This plate closes a wafer pre-aligner's drive box and carries deck, tower and handles. Positions are x/y in mm from its underside's middle, y rearward.

It lies on four posts, M4 at ±102/±137 and ±92/±147. Covers surround it, 230x320 inside, corners cut 29, top edge 5 up. A pin lift hangs below: M4 at x -105 and -80, y -92, -67, -42; 8 mm pins at -28/-40, -28/-89, 28.5/-64.5. A 26 mm spindle housing travels along x 0, y -86 to -12; its 33 mm square foot lifts out upward. A 41.5x137x2 leaf slides 14 either way about y -49, top 1.2 up. A sensor column, x ±24, y 62 to 100, is lowered through, with leads beside it.

M4 above: handles ±103.5/48, ±103.5/92; lock ±12/-135; earth 22/138. M3 above: tower ±73/26, ±73/88, ±73/150; deck -27/-100, -58/-32.5, 107/-32.5, 88/-3. M3 below: cover blocks ±106/0, ±50/151.

Each handle may pull up with 130 N. Yearly need: 300.

The openings decide this plate. The spindle's slot is 35 mm wide, so the 33 mm foot passes with 1 mm on each side. Its length is 26 mm of housing, 74 mm of travel and 2 mm clear at each end: 104 mm.

Under the slot lies the leaf's track, 42 mm wide and 137 + 28 = 165 mm long, so its ends stop the leaf. It is 2 mm deep, which leaves 0.8 mm over the leaf and 3 mm of the plate's 5. A recess like that rules out plain sheet, so I mill the plate from 6061 and anodise it. The earth screw's seat, on the upper face at 22/138, is masked for that, because the film insulates. The seats of posts and lift, the openings and all holes are cut in one clamping.

The pins get 12 mm holes, 2 mm clear all round. The lift's 4.5 mm holes let it shift 0.25 mm each way until the pins stand centred. The 80 x 84 mm opening leaves 16 mm on either side of the column for leads. The outline stays 0.2 mm inside the covers. Handle screws get the full 5 mm of thread.

The model, in OpenSCAD:

```openscad
// Top plate. Ties the four posts together, and carries the lift, the handles, the deck and the tower.

$fn = 96;
eps = 0.01;

SIDES = [1, -1];
CORNERS = [[1, 1], [-1, 1], [-1, -1], [1, -1]];

function four(width, length, u = 0, v = 0) =
    [for (c = CORNERS) [u + c[0] * width / 2, v + c[1] * length / 2]];

function shifted(points, u, v) = [for (p = points) p + [u, v]];

CLEAR_4 = 4.5;
BASE_W = 230;
BASE_L = 320;
HALF_W = BASE_W / 2;
HALF_L = BASE_L / 2;
CORNER = 29;
TOP_T = 5;  // the covers hide its edge
POST_X = 97;
POST_Y = 142;
POST_STEP = 5;
POST_HOLES = [for (c = CORNERS, s = SIDES)
    [c[0] * (POST_X + s * POST_STEP), c[1] * (POST_Y - s * POST_STEP)]];
TOP_OPENING = [80, 84, 81];  // width, length, middle: under the tower
TOP_OPENING_R = 10;
GAP = 0.2;
REAR_SCREW_X = 50;
ANGLE_HOLE = 9;
ANGLE_X = HALF_W - ANGLE_HOLE;
ANGLE_Y = HALF_L - ANGLE_HOLE;
CHUCK_Y = -64.5;
SLIDE_RANGE = [-20, 51];
MID_STROKE_Y = CHUCK_Y + (SLIDE_RANGE[0] + SLIDE_RANGE[1]) / 2;
// in the top plate, 2 clear of the housing at the slide's solid stops
TOP_SLOT_W = 35;
TOP_SLOT_L = 104;
TOP_SLOT_R = 5.5;
PINS = [[-28, CHUCK_Y + 24.5], [-28, CHUCK_Y - 24.5], [28.5, CHUCK_Y]];
PIN_HOLE = 12;
DECK_FEET = [[-27, -100], [-58, -32.5], [107, -32.5], [88, -3]];  // front, left, right, rear
TOWER_FEET = [for (s = SIDES, y = [26, 88, 150]) [s * 73, y]];
HANDLE_Y = 70;
HANDLE_HOLE_IN = 11.5;
HANDLE_HOLE_PITCH = 44;
HANDLE_SCREWS = four(BASE_W - 2 * HANDLE_HOLE_IN, HANDLE_HOLE_PITCH, 0, HANDLE_Y);
LOCK_TOE = -75.5;
LOCK_FEET = [for (s = SIDES) [s * 12, LOCK_TOE + 5]];
LEAF_T = 2;
LEAF_RIDE = 28;
LEAF_LAP = 2.5;
TRACK_W = 42;
LEAF_L = TOP_SLOT_L + LEAF_RIDE + 2 * LEAF_LAP;
LIFT_SCREWS = [for (x = [-105, -80], y = [-92, -67, -42]) [x, y]];
TOP_STUD = [22, 138];

TOP_BLOCK_SCREWS = concat(
    [for (s = SIDES) [s * ANGLE_X, 0]],
    [for (s = SIDES) [s * REAR_SCREW_X, ANGLE_Y]]
);

module holes(points, d) {
    for (p = points) translate(p) circle(d = d);
}

module rounded_rectangle(width, length, radius, middle = 0) {
    translate([0, middle])
        offset(r = radius) offset(delta = -radius)
            square([width, length], center = true);
}

module chamfered_rectangle(width, length, corner) {
    hull() {
        square([width - 2 * corner, length], center = true);
        square([width, length - 2 * corner], center = true);
    }
}

module outline() {
    difference() {
        chamfered_rectangle(BASE_W - 2 * GAP, BASE_L - 2 * GAP, CORNER);
        rounded_rectangle(TOP_OPENING[0], TOP_OPENING[1], TOP_OPENING_R, TOP_OPENING[2]);
        rounded_rectangle(TOP_SLOT_W, TOP_SLOT_L, TOP_SLOT_R, MID_STROKE_Y);
        holes(PINS, PIN_HOLE);
        holes(concat(POST_HOLES, LIFT_SCREWS), CLEAR_4);
        holes(concat(HANDLE_SCREWS, shifted(LOCK_FEET, 0, CHUCK_Y)), 4);
        holes(concat(TOWER_FEET, TOP_BLOCK_SCREWS, DECK_FEET), 3);
        holes([TOP_STUD], 4);  // earth stud, under the tower
    }
}

difference() {
    linear_extrude(TOP_T) outline();

    // the shutter leaf's track
    translate([0, 0, -eps])
        linear_extrude(LEAF_T + eps)
            rounded_rectangle(TRACK_W, LEAF_L + LEAF_RIDE, TOP_SLOT_R, MID_STROKE_Y);
}
```
